This is the rotating body of a delivery bicycle's pedal, the same left and right, so 4,000 a year. Positions are from its middle, outward positive. It turns on two sealed bearings: 24 mm outside and 6 mm wide from −42 to −36, and 22 mm outside and 7 mm wide from 20 to 27. A cap with an M24 × 1 thread screws in from the outer end at 42 and clamps the second bearing's outer ring. The spindle between them is at most 12 mm thick. At each end a 2 mm cage plate with a 27.1 mm hole is brazed on, flush with the end. A foot presses with 1,000 N, at worst all on the outer plate, and the pedal works in rain and grit.

I turn it from thick S355 tube, which brazes well to the cage, and chrome it afterwards.

The barrel is 84 mm long. Each end has a 27 mm spigot, 2 mm long, and the shoulder behind it, 29 mm in diameter, locates the cage plate.

Between the bearings the outside drops to 18 mm over a 14 mm bore. That saves weight and still clears the spindle by 1 mm all round. With 1,000 N on the outer plate, 17.5 mm beyond the bearing's middle, the waist sees at most 17.5 Nm / 363 mm³ = 48 MPa.

The bearing seats are bored to JS7, a transition fit. A 1 mm relief behind the inner bearing keeps the barrel off its inner ring. The cap's thread starts 4 mm beyond the outer bearing, so the cap's nose can reach the ring. Seats and thread are finished after brazing, as the heat would distort them. Both ends are then plugged for the chroming: a layer of only 0.01 mm would take 0.02 mm off a seat's diameter, nearly all of JS7's 0.021 mm, and would tighten the thread too.

The model, in CadQuery:

```python
"""Pedal barrel."""

import cadquery as cq

BEARING_PRESS = 0.01
PEDAL_HALF = 42
CRANK_BEARING, END_BEARING, END_SEAT = (12, 24, 6), (8, 22, 7), 20  # sealed ball bearings 6901 and 608; the 608 holds the pedal endwise
BARREL_D, BARREL_END_D, BARREL_BORE, BARREL_WAIST, WAIST_ENDS = 29, 27, 14, 18, (-32, 16)
CAP_Z = END_SEAT + END_BEARING[2]
CAP_THREAD = 24
CAP_PITCH = 1
CAP_NOSE = 6
BARREL_THREAD_END = CAP_Z + CAP_NOSE - 2 * CAP_PITCH
CAGE_T = 2

half, end, bore, waist, outer = PEDAL_HALF, BARREL_END_D / 2, BARREL_BORE / 2, BARREL_WAIST / 2, BARREL_D / 2
near, far = ((bearing[1] - BEARING_PRESS) / 2 for bearing in (CRANK_BEARING, END_BEARING))
floor, core = CRANK_BEARING[2] - half, (CAP_THREAD - CAP_PITCH) / 2

result = (
    cq.Workplane("XZ")
    .polyline([
        (end, -half), (end, CAGE_T - half), (outer, CAGE_T - half), (outer, WAIST_ENDS[0]), (waist, WAIST_ENDS[0]), (waist, WAIST_ENDS[1]), (outer, WAIST_ENDS[1]),
        (outer, half - CAGE_T), (end, half - CAGE_T), (end, half), (far, half), (far, END_SEAT), (bore, END_SEAT),
        (bore, floor + 1), (near - 2, floor + 1), (near - 2, floor), (near, floor), (near, 0.3 - half), (near + 0.3, -half),
    ])
    .close()
    .revolve(360, (0, 0), (0, 1))
    .faces(">Z")
    .workplane(origin=(0, 0, half))
    .cboreHole(2 * core, CAP_THREAD, half - BARREL_THREAD_END, depth=half - (CAP_Z + 1))
)
```
